A 22 kg bench vacuum pump hangs from both sides of a central bracket. This part stands under the bracket and spreads the weight to four feet.
- Datum: centre of the bracket's flat underside, x along the shaft. That face is 80 mm along x and 134 mm across, with M6 threads 10 mm deep at x ±12, y ±50.
- Four rubber feet, 24 mm across, sit at x ±121, y ±50, with their flat tops 17 mm below the datum. An M4 screw comes up through each and reaches 6 mm past its top.
- On an uneven bench two diagonal feet carry everything, 108 N each.
- The motor and oil case overhang the base and come down to 5 mm above the datum plane.
- The storage shelf is 170 mm wide.
- Rooms reach 40 °C, and oil gets spilt.
- 3,000 a year are needed.

The feet stand far outside the bracket, so I use two long rails with a bridge between them under the bracket. At 3,000 a year a die casting pays. It gives thin hollow rails in A380 with little machining, and paint covers the visible faces.

Each rail is an open channel with walls of about 3 mm. Its sides and ends slope, so it leaves the die easily. A foot pushes up 81 mm beyond the bracket's edge: 108 N × 81 mm on a section modulus of about 410 mm³ is 21 MPa. Just inside that edge the rail loses its inner side to the bridge's hollow, which leaves about 220 mm³ and gives 40 MPa. That is still low for this alloy, which yields at about 160 MPa.

Over each foot a 9 mm boss takes the M4 thread. A ring of 22 mm outside diameter round it supports the rubber near its rim, so the foot can't rock on the boss. The bracket's screws go in from below. Their bosses end 7 mm above the rail's lower edge, which hides a 6 mm high M6 head. A 2 mm rib ties each foot's boss to both sides of the rail. At the bracket's screws the rib reaches only the outer side, as the rail is open to the bridge there.

The model, in build123d:

```python
"""Base. z = 0 is the rails' lower edge, where the feet bear; the datum under the bracket is at z = 17."""

from collections import namedtuple
from math import radians, tan
from build123d import *

CLEAR = {3: 3.4, 4: 4.5, 5: 5.5, 6: 6.6}
COARSE = {2.5: 0.45, 3: 0.5, 4: 0.7, 5: 0.8, 6: 1}
FOOT_X = 121
BASE_H, BASE_WALL, RAIL_Y = 17, 3, 50
RAIL_LOW, RAIL_TOP = (276, 40), (238, 32)
BRIDGE_W, BASE_BOSS_H, FOOT_SEAT = 82, 10, (17, 22)
FEET = [(x, y) for x in (-FOOT_X, FOOT_X) for y in (-RAIL_Y, RAIL_Y)]
BASE_BOLTS = [(x, y) for x in (-12, 12) for y in (-RAIL_Y, RAIL_Y)]
UP = (0, 0, 1)
DOWN = (0, 0, -1)
Holes = namedtuple("Holes", "name places along d depth kind pitch", defaults=("drill", None))


def level(points, z):
    return [(u, v, z) for u, v in points]


def pilot(h):
    """Diameter and depth of the drilled hole under a thread or a reamed seat."""
    if h.kind == "tap":
        pitch = h.pitch or COARSE[h.d]
        return h.d - pitch, h.depth + 3 * pitch
    return (round(h.d - 0.2, 1), h.depth + 1) if h.kind == "ream" else (h.d, h.depth)


BASE_HOLES = [Holes("foot screws", level(FEET, 0), UP, 4, 8, "tap"),
              Holes("bracket screws", level(BASE_BOLTS, BASE_H), DOWN, CLEAR[6], BASE_BOSS_H + 1)]


def rod(d, z0, z1, at=((0, 0),), mode=Mode.ADD):
    with Locations(*level(at, (z0 + z1) / 2)):
        Cylinder(d / 2, abs(z1 - z0), mode=mode)


def drill(holes):
    for h in holes:
        d, depth = pilot(h)
        point = 0 if h.kind == "flat" else d / 2 * tan(radians(20))
        with BuildPart() as tool:
            spin([(0, 0), (d / 2, 0), (d / 2, depth), (0, depth + point)])
            rod(h.d, 0, h.depth)
        with Locations(*[Plane(place, z_dir=h.along) for place in h.places]):
            add(tool.part, mode=Mode.SUBTRACT)


def spin(points, mode=Mode.ADD):
    with BuildSketch(Plane.XZ) as half:
        Polygon(*points, align=None)
    revolve(half.sketch, Axis.Z, mode=mode)


def base_body(inset):
    """Two rails with sloped ends and the bridge between them; with an inset, the hollow under them."""
    top = BASE_H - inset
    with BuildPart() as p:
        for z in (0, top):
            length, width = (a + (b - a) * z / BASE_H for a, b in zip(RAIL_LOW, RAIL_TOP))
            with BuildSketch(Plane.XY.offset(z)), Locations((0, RAIL_Y)):
                Rectangle(length - 3 * inset, width - 2 * inset)
        loft(ruled=True)
        fillet(p.edges().filter_by_position(Axis.Z, 1, top), 1.5 if inset else 2.5)
        mirror(about=Plane.XZ)
        with BuildSketch(Plane.XZ) as bridge:
            Trapezoid(BRIDGE_W - 2 * inset, top, 86, align=(Align.CENTER, Align.MIN))
            fillet(bridge.vertices().group_by(Axis.Y)[-1], 1)
        extrude(amount=RAIL_Y, both=True)
    return p.part


def base_hollow():
    with BuildPart() as p:
        add(base_body(BASE_WALL))
        for places, z, d in ((FEET, 0, 9), (BASE_BOLTS, BASE_H - BASE_BOSS_H, 12)):
            with BuildPart(mode=Mode.PRIVATE) as boss:
                with BuildSketch():
                    if places is FEET:
                        Circle(FOOT_SEAT[1] / 2)
                        Circle(FOOT_SEAT[0] / 2, mode=Mode.SUBTRACT)
                    Circle(d / 2)
                    Rectangle(2, RAIL_LOW[1])
                extrude(amount=BASE_H, taper=-2)
                spin([(0, 0), (d / 2 - 3.2, 0), (d / 2 - 3.6, 8), (0, 8)], Mode.SUBTRACT)  # cored lead for the drill
            with Locations(*level(places, z)):
                add(boss.part, mode=Mode.SUBTRACT)
    return p.part


with BuildPart() as p:
    add(base_body(0))
    add(base_hollow(), mode=Mode.SUBTRACT)
    drill(BASE_HOLES)

result = p.part
```
